- Job: close the rear deck of a spraying drone, so that liquid and dirt stay out of the frame.
- Datum: deck top, midway between the two M4 threads that are provided for it at x = ±110; y rearward.
- To be covered: two 60 mm openings at x = ±45, y = -5.
- To be cleared: M8 screw heads, 13 mm across and 8 high, at (±172, 62) and (±147, 31); M5 heads, 5 high, at x = ±15 and ±135, y = 59.
- In front: the battery, whose back is at y = -61 and which is lifted straight out at every refill.
- Behind: the tank, which begins at y = 83.
- Deck edge: at y = 75 out to x = ±174, from there straight to (±237, 22).
- It must come off with battery and tank in place.
- Strong sun, fertiliser, evening hose-down. 10,000 a year.

Between battery and tank there are 144 mm. I use 127 of them, which leaves 6.5 mm for the battery to pass and 10.5 mm to the tank.

A lid this simple should need a simple tool. It is a 2.5 mm ASA shell with a flat rim on the deck and no undercuts. Its upright walls lean in by 2 to 3.5°, so it leaves the mould in one straight pull. ASA stands up to the sun unpainted.

The cover is 380 mm wide and stands 29 mm above the deck at its middle. Toward the sides it slopes down, but it still clears the M8 heads.

Its two rear corners are cut back by 7 mm, parallel to the deck's edge, which slopes there. Square corners would stand up to 6.4 mm past that edge, which would leave a hole of about 7 × 6 mm under each for liquid and dirt. Cut back, the rim lies on the deck all round, about 0.5 mm inside the sloping edge, and the wall still passes the M8 heads by about 1 mm.

Both screws are reached from above. Each sits at the bottom of a tapered well, on a 2.5 mm floor that rests on the deck. An M4 × 8 is then long enough, and tightening it cannot pull the roof down.

The part in CadQuery (millimetres):

```python
"""Rear cover, in the aircraft's coordinates: the brief's datum lies at (0, 45, 727), and y points rearward here too."""

import math
import cadquery as cq


def tan(degrees):
    return math.tan(math.radians(degrees))


def both_sides(points):
    return points + [(-x, *rest) for x, *rest in reversed(points)]


FRAME_Z = 692
BEAM_H = 62
DECK_T = 4
DECK_TOP = FRAME_Z + BEAM_H / 2 + DECK_T
REAR_COVER_SCREWS = [(110, 45), (-110, 45)]
COVER_R = 4
COVER_WALL = 2.5
TAIL = [(140, -6, 715), (186, 58, 715), (186, 105, 715), (175, 114, 715), (139, -5, 738), (185, 58, 738), (185, 104, 738), (174, 113, 738),
        (125, 15, 752), (140, 95, 752)]  # its rear corners are cut back along the deck's sloping edge


def post(d, start, end, draft=0, at=(0, 0)):
    """A round boss or hole, d across at its start."""
    profile = [(0, start), (d / 2, start), (d / 2 - abs(end - start) * tan(draft), end), (0, end)]
    return cq.Workplane("XZ").polyline(profile).close().revolve(360, (0, 0), (0, 1)).translate((*at, 0))


def facet(corners, normal):
    """The flat face through these corners, taken in order round their centre."""
    centre = sum(corners, cq.Vector(0, 0, 0)) * (1 / len(corners))
    first = corners[0] - centre

    def angle(corner):
        arm = corner - centre
        return math.atan2(normal.dot(first.cross(arm)), normal.Length * first.dot(arm))

    return cq.Face.makeFromWires(cq.Wire.makePolygon(sorted(corners, key=angle), close=True))


def facets(points):
    """The faceted solid round these corners and their mirror images."""
    corners = [cq.Vector(*p) for p in both_sides(points)]
    faces = {}
    for i, a in enumerate(corners):
        for j, b in enumerate(corners[:i]):
            for c in corners[:j]:
                normal = (b - a).cross(c - a)
                heights = [normal.dot(p - a) for p in corners]
                # a side of the solid has every corner on or behind it
                if normal.Length > 1e-6 and (max(heights) < 1e-6 or min(heights) > -1e-6):
                    flat = tuple(k for k, h in enumerate(heights) if abs(h) < 1e-6)
                    if flat not in faces:
                        faces[flat] = facet([corners[k] for k in flat], normal)
    return cq.Workplane(obj=cq.Solid.makeSolid(cq.Shell.makeShell(list(faces.values()))))


def grown(solid, radius):
    """The solid grown all round, which rounds its edges."""
    shells = solid.shell(radius).shells().vals()
    return cq.Workplane(obj=max((cq.Solid.makeSolid(s) for s in shells), key=lambda s: s.Volume()))


def cover_skin(points, wall):
    return grown(facets(points), COVER_R - wall)


def screw_wells(spots, floor, mouth, wall=0):
    """Tapered wells that take a cover's screws down to the frame; without a wall, with the screws' holes."""
    wells = cq.Workplane()
    bottom = floor + COVER_WALL - wall - (1 if wall else 0)
    for at in spots:
        well = post(9 + 2 * wall, bottom, mouth, -1, at)
        if not wall:
            well = well.union(post(4.5, floor, bottom, -1, at))
        wells = wells.add(well)
    return wells.combine()


def tail_skin(wall=0):
    above_deck = cq.Workplane(origin=(0, 0, DECK_TOP)).box(500, 500, 100, centered=(True, True, False))
    return (
        cover_skin(TAIL, wall)
        .intersect(above_deck)
        .cut(screw_wells(REAR_COVER_SCREWS, DECK_TOP, 770, wall=wall))
    )


cover = tail_skin().cut(tail_skin(COVER_WALL))

result = cover
```
